This door closes the battery bay in the belly of a small drone and opens with a gloved thumb. Datum: the middle of the opening's front edge, at the underside. The opening is 20.5 mm wide back to 68.5, narrows to 15.4 by 71.7 and ends at 77.6; the floor round it is 1.3 thick. A 0.8 chamfer widens the opening at its lower edge; the datum and these sizes are taken without it. In the tail a slot 9 mm wide leads up to a ledge whose front edge is at 77.55, 16 high, falling 8 degrees rearward; the tail's skin is at 79. The battery is a cylinder of 18.8 mm lying lengthwise, its axis 11.4 up; a connector box behind it, 12.4 wide, comes down to 2.8 and ends, with its socket, at 74.45. The bay's side walls stand 19.3 apart, from 1.9 up; its front wall, right above the opening's front edge, has two notches for tongues, 4.4 wide, centred 6.8 to each side of the middle and open up to 3.1. A folded ribbon, 8 wide and 0.3 thick, lies under the battery from 11 to 49. Foam pads 3 mm thick must press on the battery, squeezed to 2. It pushes down with 10 N at 34. Yearly need: 200.

10 N at 34 mm splits into about 5.6 N at the front edge and 4.4 N at the ledge. Two tongues, 3.6 mm wide, hook over the floor in front, and a snap arm holds the tail.

The arm is 8 mm wide and 1.1 thick. Its barb overlaps the ledge by 1.3 mm and is hooked back by the same 8 degrees, so a load doesn't push it off. Pressed 7.5 mm above its root, it strains about 2% there before the barb is free, which PA12 bears. Plate, ribs and snap print as one piece from nylon powder. A button on the arm, nearly level with the tail's skin, frees the barb.

Only 0.7 mm lies between the 1.3 mm plate and the battery, so the stiffening ribs stand at its sides. Their 45 degree faces carry the foam pads and leave them 2 mm. A 0.3 mm recess takes the ribbon.

CAD program (build123d, mm):

```python
"""Hatch. x runs to the tail and z up from the underside; x = 0 lies 30.75 behind the opening's front edge, the brief's datum."""

import math
from build123d import *

SIDES = (-1, 1)
WALL, PLAY, LEAD_IN = 1.2, 0.25, 0.3
TAIL_X = 48.5
FLOOR = 1.3
CELL_L = 65
CELL_X0 = -29.5
CELL_X1 = CELL_X0 + CELL_L
STRIP_T = 0.2
SLEEVE_T = 0.2
INSULATOR_T = 0.3
CAP_T = 1
CAP_X = CELL_X1 + STRIP_T + CAP_T
PACK_X0, PACK_X1 = CELL_X0 - STRIP_T - INSULATOR_T - SLEEVE_T, CAP_X + SLEEVE_T
RIBBON_X, RIBBON_W, RIBBON_T, RIBBON_TAIL = 14, 8, 0.15, 30  # between the pack's middle and its plug, so that a pull doesn't cock it
WELL_X0 = PACK_X0 - 0.3
WELL_X1 = PACK_X1 + 0.3
HATCH_Y, HATCH_NECK_Y, HATCH_END, HATCH_R, HATCH_LEAD = 10, 7.45, 46.6, 1.3, 0.6
RIB_Y0, RIB_Y1, RIB_T, RIB_H, NECK_RIB_H = 6, 9.4, 1, 5.6, 2.8
RIB_SLOPE = RIB_Y1 - RIB_T - RIB_Y0
TONGUE_Y, TONGUE_W, TONGUE_L = 6.8, 3.6, 2
SNAP_W, SNAP_T, SNAP_BARB, SNAP_HOOK, SNAP_TOP = 8, 1.1, 1.5, 8, 19.2  # the barb lies 1.3 over its sill, hooked back by 8 degrees
BUTTON_W, BUTTON_Z0, BUTTON_Z1 = 7, 8, 12
SILL_X = 46.8
SILL_Z = 16


def hatch_plan(grow):
    with BuildSketch() as plan:
        half = [(WELL_X0 - grow, HATCH_Y + grow), (WELL_X1 + 0.3 + grow, HATCH_Y + grow), (WELL_X1 + 3.5 + grow, HATCH_NECK_Y + grow), (HATCH_END + grow, HATCH_NECK_Y + grow)]
        Polygon(*[(x, -y) for x, y in half], *[(x, y) for x, y in half[::-1]], align=None)
        fillet(plan.vertices(), HATCH_R + grow)
    return plan.sketch


def sill_z(x):
    """Height of the sloping face on which the hatch's barb hooks."""
    return SILL_Z - (x - SILL_X) * math.tan(math.radians(SNAP_HOOK))


with BuildPart() as hatch:
    extrude(hatch_plan(0), amount=FLOOR)
    chamfer(hatch.edges().group_by(Axis.Z)[-1], HATCH_LEAD)
    for s in SIDES:  # tongues that lie on the tray's floor
        with BuildSketch(Plane.XZ.offset(s * TONGUE_Y)):
            root, tip, z = WELL_X0 + 2.5, WELL_X0 - PLAY - TONGUE_L, FLOOR + 0.05
            Polygon((WELL_X0, FLOOR / 2), (root, FLOOR / 2), (root, FLOOR), (root - 1, z + WALL), (tip, z + WALL), (tip, z + LEAD_IN), (tip + LEAD_IN, z), (WELL_X0, z), align=None)
        extrude(amount=TONGUE_W / 2, both=True)
    with BuildSketch(Plane.YZ.offset(WELL_X0 + 2)):  # ribs that reach up beside the cell; their 45 degree faces carry the pads
        for s in SIDES:
            inner, top = RIB_Y1 - RIB_T, FLOOR + RIB_H
            corners = [(s * RIB_Y0, FLOOR), (s * RIB_Y1, FLOOR), (s * RIB_Y1, top - LEAD_IN), (s * (RIB_Y1 - LEAD_IN), top), (s * inner, top - RIB_T / 2), (s * inner, FLOOR + RIB_SLOPE)]
            Polygon(*corners[::s], align=None)
    extrude(amount=CELL_X1 - WELL_X0 - 2)
    for s in SIDES:  # they run on beside the pack's cap, so that the snap's root stays square
        with BuildSketch(Plane.XZ.offset(s * (HATCH_NECK_Y - RIB_T / 2))):
            end, top = HATCH_END - HATCH_LEAD, FLOOR + NECK_RIB_H
            Polygon((CELL_X1 - 1, FLOOR / 2), (end, FLOOR / 2), (end, FLOOR), (end - 2, top), (PACK_X1 + 1.6, top), (PACK_X1 + 0.3, FLOOR + 1.9), (CELL_X1 - 1, FLOOR + 1.9), align=None)
        extrude(amount=RIB_T / 2, both=True)
    with BuildSketch(Plane.XZ):  # snap arm
        x, tip = HATCH_END - SNAP_T, HATCH_END + SNAP_BARB
        Polygon((x - 0.8, FLOOR), (x - 0.8, FLOOR / 2), (HATCH_END, FLOOR / 2), (HATCH_END, sill_z(HATCH_END)), (tip, sill_z(tip)), (tip, sill_z(tip) + 0.6),
                (HATCH_END - 0.3, SNAP_TOP), (x + 0.4, SNAP_TOP), (x, SILL_Z), (x, FLOOR + 1.2), align=None)
    extrude(amount=SNAP_W / 2, both=True)
    with BuildSketch(Plane.XZ):  # its button; the pads push the hatch open when it is pressed
        Polygon((HATCH_END, BUTTON_Z0 - 1), (TAIL_X, BUTTON_Z0), (TAIL_X, BUTTON_Z1 - LEAD_IN), (TAIL_X - LEAD_IN, BUTTON_Z1), (HATCH_END, BUTTON_Z1), align=None)
    extrude(amount=BUTTON_W / 2, both=True)
    with BuildSketch(Plane.XY.offset(FLOOR)):  # recess for the ribbon's tail
        with Locations((RIBBON_X - RIBBON_TAIL / 2, 0)):
            RectangleRounded(RIBBON_TAIL + RIBBON_W + 4, RIBBON_W + 2, 2)
    extrude(amount=-2 * RIBBON_T, mode=Mode.SUBTRACT)
    with BuildSketch():  # thumb grip, where it is pressed shut
        with Locations((HATCH_END - 7, 0)):
            with GridLocations(2.2, 0, 3, 1):
                SlotOverall(9, 1, rotation=90)
    extrude(amount=0.3, mode=Mode.SUBTRACT)

result = hatch.part
```
